Inside the tank of a waste grab this line carries 56 l/min of hydraulic oil from the pump to the valve block at 180 bar, with peaks of 220 bar. Both ends go into cutting-ring unions for 20 mm tube; measured from the centre of the lid's top face, the pump's union points along −y with its pipe stop at (0, −90, −329), and the valve block's points down with its stop at (0, −228, −65). The nuts must slide back for fitting, and 40 lines are needed a year.

Both unions lie in one upright plane and point at right angles, so a single 90° bend joins them. A rigid tube suits two ends fixed to the same lid and needs no support between them.

With the outside given as 20 mm, a 2.5 mm wall leaves a 15 mm bore. The oil then runs at 933 cm³/s / 1.77 cm² = 5.3 m/s, and the wall sees 22 × 15 / (2 × 2.5) = 66 MPa at the peak, low for steel tube.

I bend seamless hydraulic tube cold to a centreline radius of 50 mm, two and a half diameters. That leaves straight legs of 88 mm at the pump and 214 mm at the valve block, so both nuts can slide clear of their unions. Zinc plating protects it before it is fitted.

The model, in CadQuery:

```python
"""Pressure pipe."""

import cadquery as cq

FLANGE_T = 15
BELL_L = 204
PUMP_DEPTH = 130
PUMP_PORT_AT = 140
VALVE_Y = -245
VALVE_PORTS = {"P": (0, 16.7), "A": (-10.3, 1.6), "B": (10.3, 1.6), "T": (23.8, -9.5)}  # ISO 4401-05, seen on the block; the oil returns by its second tank port, T1
PIPE_D, PIPE_WALL, PIPE_BEND = 20, 2.5, 50
UNION_H = 45
UNION_DEPTH = 20
UNION_REACH = 40
PUMP_Z, PIPE_SEAT = FLANGE_T - BELL_L, UNION_H - UNION_DEPTH
INLET_Y = VALVE_Y + VALVE_PORTS["P"][1]
PIPES = {"P": [(0, -PUMP_DEPTH / 2 - PIPE_SEAT, PUMP_Z - PUMP_PORT_AT), (0, INLET_Y, PUMP_Z - PUMP_PORT_AT), (0, INLET_Y, -UNION_REACH - PIPE_SEAT)]}  # their corners
line = "P"

start, corner, end = PIPES[line]
path = (
    cq.Workplane("YZ")
    .moveTo(start[1], start[2])
    .lineTo(corner[1] + PIPE_BEND, corner[2])
    .tangentArcPoint((corner[1], corner[2] + PIPE_BEND), relative=False)
    .lineTo(end[1], end[2])
)

result = (
    cq.Workplane("XZ", origin=start)
    .circle(PIPE_D / 2)
    .circle(PIPE_D / 2 - PIPE_WALL)
    .sweep(path)
)
```
